- One of two parallel rods that carry the tool plate of a pneumatic slide with 146 mm stroke.
- Datum: the front end, retracted. The tool plate holds the first 3 mm in a 13 H7 seat, with an M6 screw that reaches 12 mm into the rod.
- The fixed block spans 35 to 115 mm. Two bronze bushes, 13.02 to 13.05 mm in bore, have their middles 12.5 mm inside its ends. Screw heads behind it reach 122 mm.
- A 13 mm thick rear plate clamps flush with the rear end and must clear those heads by at least 5 mm at full stroke.
- At full stroke each rod carries half of 3 kg at work and half of 12 kg at rest, 205.5 mm ahead of the front bush's middle. The 3 kg may bend it 0.3 mm.
- Wipers and grease; dust and chips.
- 3,000 a year.

Length follows from the stroke: 122 + 146 + 13 = 281 mm would bring the rear plate onto the screw heads. At 289 mm it stays 8 mm clear.

C45 bright bar is faced and tapped, ground centreless to 12.95 mm and hard-chromed 0.01 mm thick for wear and rust. The finished 12.97 mm runs with 0.04 to 0.08 mm of play. One plain diameter from end to end suits centreless grinding and lets the rod be pushed in from behind.

Half of 3 kg bends it 14.7 x 205.5² x 260.5/(3 x 210,000 x 1,389) = 0.18 mm. Half of 12 kg gives 59 x 205.5/214 = 57 MPa, far below the yield of C45.

The front end is tapped M6, 15 mm deep, 3 mm more than the screw needs. Both ends have 0.5 mm chamfers to enter bushes and wipers. The rear end stays plain for the clamp.

CAD program (CadQuery, mm):

```python
"""Guide rod. Its rear end lies on z = 0, its tapped front end, the brief's datum, on z = 289."""

import math
import cadquery as cq

BREAK = 0.3  # broken edges and lead-ins
COARSE = {3: 0.5, 5: 0.8, 6: 1, 8: 1.25}  # ISO 261 pitches
DRILL_POINT = 140
GUIDE_D, GUIDE_L = 13, 289
GUIDE_GROUND = GUIDE_D - 0.05
GUIDE_M, GUIDE_TAP, GUIDE_DRILL = 6, 15, 19
END_CHAMFER = 0.5


def point_length(d):
    return d / 2 / math.tan(math.radians(DRILL_POINT / 2))


def blind_thread(m, tapped, drilled, edge=BREAK):
    """A tapped hole that ends in the drill's point."""
    core = m - COARSE[m]
    return (
        cq.Workplane("XZ")
        .polyline([
            (0, 0),
            (m / 2 + edge, 0),
            (m / 2, -edge),
            (m / 2, -tapped),
            (core / 2, -tapped),
            (core / 2, -drilled),
            (0, -drilled - point_length(core)),
        ])
        .close()
        .revolve(360, (0, 0, 0), (0, 1, 0))
    )


rod = (
    cq.Workplane("XY")
    .circle(GUIDE_GROUND / 2)
    .extrude(GUIDE_L)
    .edges("%CIRCLE")
    .chamfer(END_CHAMFER)
    .cut(blind_thread(GUIDE_M, GUIDE_TAP, GUIDE_DRILL).translate((0, 0, GUIDE_L)))
)

result = rod
```
